A sealed speaker sits on the outside of an upright wall of a robot's battery hatch. Rain must not follow its leads or its screws into the battery bay.

Measured from the centre of the lead hole:
- Wall: 2 mm painted aluminium, with a lead hole of 8 mm diameter.
- Speaker flange: ABS, 46 x 22 mm, corners rounded 3 mm, 3 mm thick, flat at the back.
- Four 2.9 mm tapping screws at ±19 and ±7 mm pass through the flange into the wall. They go in with thread locker, which seals their threads.
- The flange ends up 1.2 mm off the wall.
- Outdoor use, sun and rain; opened only for repair.
- Quantity: 60 a year.

Water can get in at five places, the lead hole and four screws, so the seal has to surround each of them. One flat sheet the size of the flange does that. It can't stop water that creeps under a screw's head, though: this runs down the flange's hole, inside the gasket's ring, to the thread. The thread locker stops it there. It goes on the screw's tip only, as it can crack ABS.

I choose closed-cell EPDM sponge, which stands sun and rain, in 1.5 mm sheet. Drawn down to 1.2 mm it is squeezed by a fifth, enough to follow paint and small dents without bending the flange: at under 0.1 MPa, its 890 mm² push back with less than 90 N. Solid EPDM would take 0.7 MPa or more, over 600 N, and bow the flange between its screws.

The window is 10 mm across and clears the lead hole by 1 mm all round, so a slightly shifted gasket doesn't rub the leads. From there to the long edge 6 mm of rubber remains. The screw holes are 3.4 mm and leave 2.3 mm to the nearest edge, which is the narrowest land. A laser cuts the outline from sheet; at 60 a year a punch would not pay.

The part in FreeCAD (millimetres):

```python
"""Speaker gasket."""

import FreeCAD as App
import Part
from FreeCAD import Vector

BOTH = (-1, 1)
CLEAR = {2.5: 2.9, 3: 3.4, 4: 4.5, 5: 5.5, 6: 6.6, 8: 9}
FLAT_SEAL_T = 1.5
SPEAKER_SCREWS = [(a * 19, b * 7) for a in BOTH for b in BOTH]


def flat_seal(length, width, window, screws, size):
    seal = Part.makeBox(length, width, FLAT_SEAL_T, Vector(-length / 2, -width / 2, 0))
    corners = [e for e in seal.Edges if e.BoundBox.ZLength > FLAT_SEAL_T / 2]
    seal = seal.makeFillet(3, corners)
    holes = [Part.makeCylinder(window / 2, FLAT_SEAL_T + 2, Vector(0, 0, -1))]
    for x, y in screws:
        holes.append(Part.makeCylinder(CLEAR[size] / 2, FLAT_SEAL_T + 2, Vector(x, y, -1)))
    return seal.cut(holes)


def make_speaker_gasket():
    return flat_seal(46, 22, 10, SPEAKER_SCREWS, 3)


result = make_speaker_gasket()
Part.show(result)
```
